Two of these, fixed back to back, form the upper arm of a small school robot and hold its two pivots 100 mm apart. At each pivot the link straddles a servo. Along the pivot axis, from the link's middle plane, the servo's 20 mm horn has its face at −25 mm, with four M3 threads on a 14 mm circle. The flange of an idler bearing, 8 mm outside diameter with a 9.5 mm flange, has its underside at +27 mm. The servo and its holder sweep a radius of 42 mm about the pivot, inside the link. The servo can stall at 1.89 N m. The assembly has to swing freely and be put together with hand tools; 2,000 are needed a year.

A link that reaches round both sides of the servo wants to be a U. I bend it from 2 mm aluminium 5052-H32, laser-cut and anodised black. The cheeks are 50 mm apart inside, so one lies on the horn's face, and the outer face of the other meets the bearing's flange at 27 mm.

The web's outer face is 50 mm from the pivot, which makes 100 mm for two. Its inner face at 48 mm leaves room for nuts and screw ends outside the 42 mm sweep.

Each cheek is 24 mm wide with a round end. A stalled servo drives one cheek only and twists the web. Away from the holes that gives 3 × 1,890 / (24 × 2²) = 59 MPa, about half the alloy's shear yield.

Both cheeks have the same holes, so the bracket has no wrong way round. The pivot holes are reamed to 7.99 mm for a light press on the bearing, with a 0.3 mm lead-in outside. The web has two extra holes at ±16 mm, which spread the joint to its partner beyond the 14 mm circle.

CAD program (CadQuery, mm):

```python
"""U bracket. Long U: the pivot along y through the origin, the web's outer face at z = U_LEG."""

import cadquery as cq

SHEET, BEND_R = 2, 2
M3_CLEAR, HORN_PCD, PIVOT_D = 3.2, 14, 8
BEARING_BORE = 7.99
LEAD_IN = 0.3
HORN_HOLES = [(HORN_PCD / 2, 0), (0, HORN_PCD / 2), (-HORN_PCD / 2, 0), (0, -HORN_PCD / 2)]
LINK_W, U_LEG, U_INNER = 24, 50, 50
U_LEG_HOLES, U_WEB_HOLE = (17.5, 34), 16


def bent_block(width, top, radius):
    """A block from the leg ends up to top, its two upper edges rounded along the bends."""
    return (
        cq.Workplane("XY", origin=(0, 0, end))
        .box(LINK_W, width, top - end, centered=(True, True, False))
        .edges("|X and >Z")
        .fillet(radius)
    )


def horn_pattern(plane, middle=PIVOT_D):
    return cq.Workplane(plane).circle(middle / 2).pushPoints(HORN_HOLES).circle(M3_CLEAR / 2)


inner, outer, end = U_INNER / 2, U_INNER / 2 + SHEET, -LINK_W / 2

bracket = bent_block(2 * outer, U_LEG, BEND_R + SHEET).cut(
    bent_block(2 * inner, U_LEG - SHEET, BEND_R)
)

# legs rounded about the pivot
leg_outline = (
    cq.Workplane("XZ")
    .moveTo(-LINK_W / 2, 0)
    .threePointArc((0, end), (LINK_W / 2, 0))
    .lineTo(LINK_W / 2, U_LEG)
    .lineTo(-LINK_W / 2, U_LEG)
    .close()
    .extrude(outer, both=True)
)
bracket = bracket.intersect(leg_outline)

# holes through both legs
leg_holes = (
    horn_pattern("XZ", BEARING_BORE)
    .pushPoints([(0, z) for z in U_LEG_HOLES])
    .circle(M3_CLEAR / 2)
    .extrude(outer, both=True)
)
bracket = bracket.cut(leg_holes)

# lead-in on the outer side of the bearing seats
bracket = (
    bracket.edges("%CIRCLE")
    .filter(lambda e: abs(2 * e.radius() - BEARING_BORE) < 0.001 and abs(e.Center().y) > inner + 1)
    .chamfer(LEAD_IN)
)

# holes through the web
web_holes = (
    horn_pattern(cq.Plane.XY(origin=(0, 0, U_LEG)))
    .pushPoints([(0, -U_WEB_HOLE), (0, U_WEB_HOLE)])
    .circle(M3_CLEAR / 2)
    .extrude(-SHEET)
)

result = bracket.cut(web_holes)
```
